- Job: insulate the rear end of a servo motor's stator, guide its coils and carry their terminals. Make 12,000 a year.
- Datum: rear face of the iron, shaft axis, and a tooth with a peg hole as 0°, anticlockwise seen from the rear.
- Iron: 74.1 across, bore 41, twelve 5.5 mm teeth, slots from 22 to 33 radius, 2.2 mm holes at 34 radius, 0 and 180°. Slot liners stand 2.8 out.
- Coils: between 23.7 and 31.5 radius, 6.66 wide inside.
- Terminals: two knurled pins per tooth, 1 x 9 mm, 33 from the axis and 1.6 to each side of the tooth's middle.
- Circuit board: 70 across, 1.6 thick, 10 out of the iron. Edge notches 2.3 wide and 1.8 deep at 105, 195 and 345°.
- After winding, wedges up to 5.72 wide slide in at about 23 radius.
- Resin must flow in from the rear; 600 V, 155 °C.

The pins must hold while wire is wrapped and soldered on them, so the material is PPS-GF40, injection moulded.

A 3 mm plate with two pegs insulates the iron. Each tooth has a rounded saddle for the wire and an inner cheek. The cheeks are only 5.8 mm wide, which leaves about 6 mm between them for the wedges.

Outside each coil a block, 7.2 mm wide, joins the rim and holds two pins. The holes are 0.94 mm across and 3.7 deep, a press fit for the 1 mm pins. The pins then end 12.3 mm out of the iron, 0.7 beyond the board, enough to solder.

The rim is only 7 mm high, so resin runs in over it. Three stands rise from it to 10 mm and carry the board. A narrower key on each enters a notch. The keys are spaced 90, 150 and 120° apart, so the board cannot go on turned.

The part in build123d (millimetres):

```python
"""Terminal former."""

from functools import cache
from math import cos, radians, tan
from build123d import *

SLOTS = 12
TOOTH_W, SLOT_IN, SLOT_OUT, SLOT_MOUTH, SLOT_R = 5.5, 22, 33, 2.5, 0.8
SLOT_PITCH = 360 / SLOTS
PEG_R = 34
PEG_D = 2
PEG_L = 3
FORMER_D, FORMER_BORE, FORMER_T, FORMER_WALL, FORMER_DRAFT, SLOT_FLARE = 70.4, 41.4, 3, 1.5, 1, 0.25
LINER_T = 0.5
LINER_PLAY = 0.08
COIL_IN = 23.7
COIL_OUT = 31.5
COIL_CORE_W = TOOTH_W + 2 * (LINER_PLAY + LINER_T)
SADDLE_H = 1.3                                  # the wire turns on it; its brim keeps the liners in
CHEEK_H = 8
CHEEK_T = 1.4
REAR_CHEEK_W = 5.8
GATE_SUNK, GATE_FLAT_W = 0.5, 12.4              # room for what is left of the gate: a flat on the rim, its depth and width
RIM_H, BOARD_H, STAND_ARC, BOARD_KEY_ARC, BOARD_KEY_H = 7, 10, 10, 3.3, 3     # the rear former's rim, and the board's three stands
BLOCK_IN, BLOCK_OUT, BLOCK_W = COIL_OUT + 0.1, 34.4, 7.2        # a block on each tooth holds two terminal pins
PIN_D = 1
PIN_FIT = 0.06
PIN_IN = 3.7
PIN_OUT = 33
PIN_SIDE = 1.6
BOARD_KEYS = (30, 150, 240)
LEAD_ANGLE = 45
CAST_R = 1


def slope(angle):
    return tan(radians(angle))


PEGS = [(PEG_R, 0), (-PEG_R, 0)]
TOOTH_PINS = [(PIN_OUT, PIN_SIDE), (PIN_OUT, -PIN_SIDE)]


def half_section(*points, round_at=(), radius=CAST_R):
    """Half of a round piece's section, from (radius, z) corners; the corners numbered in round_at are rounded."""
    with BuildSketch(Plane.XZ) as section:
        with BuildLine():
            Polyline(*points, close=True)
        make_face()
        if round_at:
            fillet([section.vertices().sort_by_distance((*points[k], 0))[0] for k in round_at], radius)
    return section.sketch


def drafted(outline, start, end, angle):
    """A prism from z = start to end that narrows by the angle on the way."""
    with BuildPart() as prism:
        extrude(Plane.XY.offset(start) * outline, amount=abs(end - start), dir=(0, 0, end - start))
        draft(prism.faces().filter_by(Plane.XY, reverse=True), Plane.XY.offset(start), angle if end > start else -angle)
    return prism.part


def slot_half_width(at):
    return at * slope(SLOT_PITCH / 2) - TOOTH_W / 2 / cos(radians(SLOT_PITCH / 2))


def slot_outline(inset=0):
    """One winding slot on the x axis, between two parallel-sided teeth."""
    with BuildSketch() as slot:
        Polygon(*[(at, side * slot_half_width(at)) for at, side in ((SLOT_IN, -1), (SLOT_OUT, -1), (SLOT_OUT, 1), (SLOT_IN, 1))], align=None)
        fillet(slot.vertices(), SLOT_R)
        if inset:
            offset(amount=-inset)
    return slot.sketch


def toothed_ring(outside, bore):
    with BuildSketch() as ring:
        Circle(outside / 2)
        Circle(bore / 2, mode=Mode.SUBTRACT)
        with PolarLocations(0, SLOTS, SLOT_PITCH / 2):
            add(slot_outline(), mode=Mode.SUBTRACT)
        with PolarLocations(SLOT_IN - 1, SLOTS, SLOT_PITCH / 2):
            Rectangle(4, SLOT_MOUTH, mode=Mode.SUBTRACT)
    return ring.sketch


def rim_section(low, high):
    """The former's drafted rim, between two heights."""
    sides = [(FORMER_D / 2 - FORMER_WALL + (z - FORMER_T) * slope(FORMER_DRAFT), FORMER_D / 2 - (z - FORMER_T) * slope(FORMER_DRAFT)) for z in (low, high)]
    return half_section((sides[0][0], low), (sides[0][1], low), (sides[1][1], high), (sides[1][0], high))


def former_base(cheek_w, rim_h):
    """The former without its terminal blocks and stands: a pegged plate that takes the liners' ends, and on each tooth a cored saddle between a cheek and the rim."""
    start, end = COIL_IN - CHEEK_T / 2, FORMER_D / 2 - FORMER_WALL + 0.5
    with BuildPart() as base:
        extrude(toothed_ring(FORMER_D, FORMER_BORE), amount=FORMER_T)
        with BuildSketch():     # the liners' lead-in
            with PolarLocations(0, SLOTS, SLOT_PITCH / 2):
                add(slot_outline(-SLOT_FLARE))
        extrude(amount=FORMER_T / 2, taper=15, mode=Mode.SUBTRACT)
        revolve(rim_section(FORMER_T, rim_h))
        with BuildSketch(Plane.YZ):     # the flat for the gate
            flat = FORMER_D / 2 - GATE_SUNK
            Polygon((flat, 0), (FORMER_D, 0), (FORMER_D, rim_h), (flat - (rim_h - FORMER_T) * slope(FORMER_DRAFT), rim_h), (flat, FORMER_T), align=None)
        extrude(amount=GATE_FLAT_W / 2, both=True, mode=Mode.SUBTRACT)
        with BuildSketch(Plane.XY.offset(FORMER_T)):
            with PolarLocations(COIL_IN - 0.1 - CHEEK_T / 2, SLOTS):
                RectangleRounded(CHEEK_T, cheek_w, 0.4)
        extrude(amount=CHEEK_H - FORMER_T, taper=FORMER_DRAFT)
        for k in range(SLOTS):
            with BuildSketch(Plane.YZ.rotated((0, 0, k * SLOT_PITCH)).offset(start)):
                with Locations((0, FORMER_T)):
                    SlotOverall(COIL_CORE_W, 2 * SADDLE_H)
                    Rectangle(2 * COIL_CORE_W, 2 * SADDLE_H, align=(Align.CENTER, Align.MAX), mode=Mode.SUBTRACT)
        extrude(amount=end - start)
        with BuildSketch():
            with PolarLocations((COIL_IN + COIL_OUT) / 2 - 0.5, SLOTS):
                SlotOverall(COIL_OUT - COIL_IN + 0.5, TOOTH_W / 2)
        extrude(amount=FORMER_T - 0.2, taper=3, mode=Mode.SUBTRACT)
        with Locations(*PEGS):
            Cone(PEG_D / 2 - PEG_L * slope(FORMER_DRAFT), PEG_D / 2, PEG_L, align=(Align.CENTER, Align.CENTER, Align.MAX))
        chamfer(base.edges().group_by(Axis.Z)[0], 0.3)
    return base.part


@cache
def make_terminal_former():
    """Insulates the rear of the stack, and carries the terminal pins and the board. The resin runs in over its low rim."""
    with BuildPart() as former:
        add(former_base(REAR_CHEEK_W, RIM_H))
        with BuildSketch(mode=Mode.PRIVATE) as outline:
            RectangleRounded(BLOCK_OUT - BLOCK_IN, BLOCK_W, 0.4)
        block = drafted(outline.sketch, FORMER_T, RIM_H, FORMER_DRAFT)
        with PolarLocations((BLOCK_IN + BLOCK_OUT) / 2, SLOTS):
            add(block)
        with BuildSketch(Plane.XY.offset(RIM_H)):
            with PolarLocations(0, SLOTS):
                with Locations(*TOOTH_PINS):
                    Circle((PIN_D - PIN_FIT) / 2)
        extrude(amount=-PIN_IN, mode=Mode.SUBTRACT)
        for angle in BOARD_KEYS:
            for low, high, arc in ((RIM_H, BOARD_H, STAND_ARC), (BOARD_H, BOARD_H + BOARD_KEY_H, BOARD_KEY_ARC)):
                revolve(Rot(0, 0, angle - LEAD_ANGLE - arc / 2) * rim_section(low, high), revolution_arc=arc)
    return former.part


result = make_terminal_former()
```
